Design the last segment of a robotic thumb, which presses on samples with up to 13 N and carries a sensor film with a flat half-round pad, 7 mm across, on its gripping side. From its hinge, a 2 mm ground screw, it takes the previous segment's eye (5.9 mm wide, 3 mm radius); 6.3 mm above that, toward the back of the hand, a second 2 mm screw joins a 1.5 mm strut, which lies 1.45 to 2.95 mm to one side of the middle and loads it with up to 77 N as the joint bends through 42°. Five are made a year.

The strut's 77 N decides the hinge end. It acts off the middle, so the nearer cheek of the fork takes about three quarters, 58 N. On a 2 mm screw in a cheek 2.35 mm thick, that is 58 / (2 x 2.35) = 12 MPa, well below the resin's 45. The nuts are sunk into the other cheek, which carries less.

Five a year and a rounded shape with a slotted root make it a resin print. Both holes are drilled afterwards in a jig to 2.03 mm, since play in the hinge shows up enlarged at the tip.

The fork leaves 0.2 mm on each side of the eye. Its pocket is 3.5 mm deep, which clears the eye's 3 mm radius.

The body is 17.5 mm across, round at the back, with a flat 8 mm wide under the pad. A dome ends it 34.6 mm from the hinge, so it meets samples without an edge.

CAD program (CadQuery, mm):

```python
"""Thumb tip."""

import math
import cadquery as cq

TONGUE = 1.25
STRUT_T = 1.5
PLAY = 0.2
FORK = 5.5
EYE = 3
NUT_SUNK = 1
PIVOT = 2.03
STRUT_IN, STRUT_OUT = TONGUE + PLAY, TONGUE + PLAY + STRUT_T
CHEEK = STRUT_OUT + PLAY
THUMB_TIP_D = 17.5
THUMB_TIP_L = 27
FLAT, DOME = 8, 0.87  # a segment is flat under its sensor; a tip's dome is that share of its radius deep
AXIS, BARREL_START = 3, 2.4  # a segment's axis lies this far above its hinge
CRANK = 6.3  # height of the strut's pivot above the hinge
NUT = {2: (4, 1.6)}


def polar(r, angle):
    return r * math.cos(math.radians(angle)), r * math.sin(math.radians(angle))


def block(x0, x1, y0, y1, z0, z1):
    return cq.Workplane("XY").box(x1 - x0, y1 - y0, z1 - z0, centered=False).translate((x0, y0, z0))


def side_view(y):
    """A workplane for a side view (x, z), which extrudes toward -y."""
    return cq.Workplane("XZ", origin=(0, y, 0))


def segment_section(x, d, flat=FLAT):
    """Round on its back and flat on its palm side: (y, z) about the segment's axis."""
    return (
        cq.Workplane("YZ", origin=(x, 0, AXIS))
        .moveTo(-d / 2, 0)
        .lineTo(-d / 2, -flat / 2)
        .tangentArcPoint((-flat / 2, -d / 2), relative=False)
        .lineTo(flat / 2, -d / 2)
        .tangentArcPoint((d / 2, -flat / 2), relative=False)
        .lineTo(d / 2, 0)
        .threePointArc((0, d / 2), (-d / 2, 0))
        .close()
    )


def barrel(d, end):
    """A segment's body along x. Its dome grows rounder toward its tip."""
    body = segment_section(BARREL_START, d).extrude(end - BARREL_START).faces("<X").edges().chamfer(0.4)
    sections = [
        segment_section(end + DOME * d / 2 * deep, d * wide, FLAT * wide**2).val()
        for wide, deep in (polar(1, turn) for turn in range(0, 85, 12))
    ]
    return body.union(cq.Workplane(obj=cq.Solid.makeLoft(sections)))


result = barrel(THUMB_TIP_D, THUMB_TIP_L)

# The fork that takes the first segment's tongue and the long strut
for y0, y1 in ((-FORK, -CHEEK), (CHEEK, FORK)):
    cheek = side_view(y1).center(0, CRANK / 2).slot2D(CRANK + 2 * EYE, 2 * EYE, 90).extrude(y1 - y0)
    result = result.union(cheek).union(block(0, 4, y0, y1, 1 - EYE, CRANK + 1.7))
result = result.cut(block(0, 3.5, -STRUT_IN, CHEEK, -2.4, 7.3))

# Hinge screws' holes through the fork, with seats for their nuts in the far cheek
pivots = [(0, 0), (0, CRANK)]
holes = side_view(FORK).pushPoints(pivots).circle(PIVOT / 2).extrude(2 * FORK)
seats = (
    side_view(FORK)
    .pushPoints(pivots)
    .polygon(6, (NUT[2][0] + 0.1) / math.cos(math.radians(30)))
    .extrude(NUT_SUNK)
)
result = result.cut(holes).cut(seats)

result = result.cut(block(0, 3.5, -CHEEK, CHEEK, -2.4, EYE + 0.5))  # room for the first segment's eye
```
